On this gate valve a stand pipe holds the air cylinder away from the bonnet. Your part is the foot that ties the pipe to the bonnet plate.

Measure from the centre of the bonnet plate, which is flat and 86 × 48 mm. Ten M6 screws with 10 mm heads clamp your part to it: at ±38.3 mm along and ±7.5 mm across, and at 0 and ±28.3 mm along and ±19.5 mm across. The pipe's axis is 10.2 mm off centre along the length. The pipe is 304, 33 mm outside, and ends in a spigot 31.5 mm across and 1.5 mm long. A 28 mm tube rises from the bonnet inside it.

While the gate is being pressed shut, the cylinder pulls on the pipe with up to 450 N. The part is in air and is baked at 150 °C with the valve. Make 400 a year.

Everything here lies in one plane, so a flat plate cut by laser from 2.5 mm sheet does the job, with no machining. It is 304 so that it welds to the pipe. The outline follows the bonnet plate, and the ten screw holes are 6.6 mm.

A 31.7 mm hole takes the pipe's spigot with 0.1 mm all round, which places the pipe without a jig. It also clears the tube inside by 1.85 mm.

The nearest screw heads stand only 0.5 mm from the pipe, so a weld bead round its outside would lie under them. I weld from below, in the hole. The spigot fills 1.5 mm of the thickness, and the last 1 mm is room for the weld, so the plate still lies flat on the bonnet.

Those close screws also keep the plate thin. Four heads lie within about 5 mm of the pipe's wall, so the 450 N pull has little span to bend.

The part in build123d (millimetres):

```python
"""Pipe base."""

from build123d import *

SIDE = 0.1
BONNET_W = 86
BONNET_T = 48
BONNET_R = 3.2
BOLT_HOLE = 6.6
SIDE_BOLT, SIDE_PITCH, END_BOLT, END_PITCH = 19.5, 28.3, 38.3, 15
BOLTS = [(u, v) for u in (END_BOLT, -END_BOLT) for v in (END_PITCH / 2, -END_PITCH / 2)]
BOLTS += [(k * SIDE_PITCH, v) for v in (SIDE_BOLT, -SIDE_BOLT) for k in (-1, 0, 1)]
OFFSET = 10.2                                             # the pipe's axis from the plate's centre, along the length
BASE_T = 2.5
PIPE_SPIGOT = 31.5
CUT = Mode.SUBTRACT


def bonnet_blank(thickness, hole):
    with BuildPart() as p:
        with BuildSketch():
            RectangleRounded(BONNET_W, BONNET_T, BONNET_R)
            with Locations(BOLTS):
                Circle(hole / 2, mode=CUT)
        extrude(amount=thickness)
    return p.part


with BuildPart() as p:
    add(bonnet_blank(BASE_T, BOLT_HOLE))
    with Locations((-OFFSET, 0)):
        Hole((PIPE_SPIGOT + 2 * SIDE) / 2)

result = p.part
```
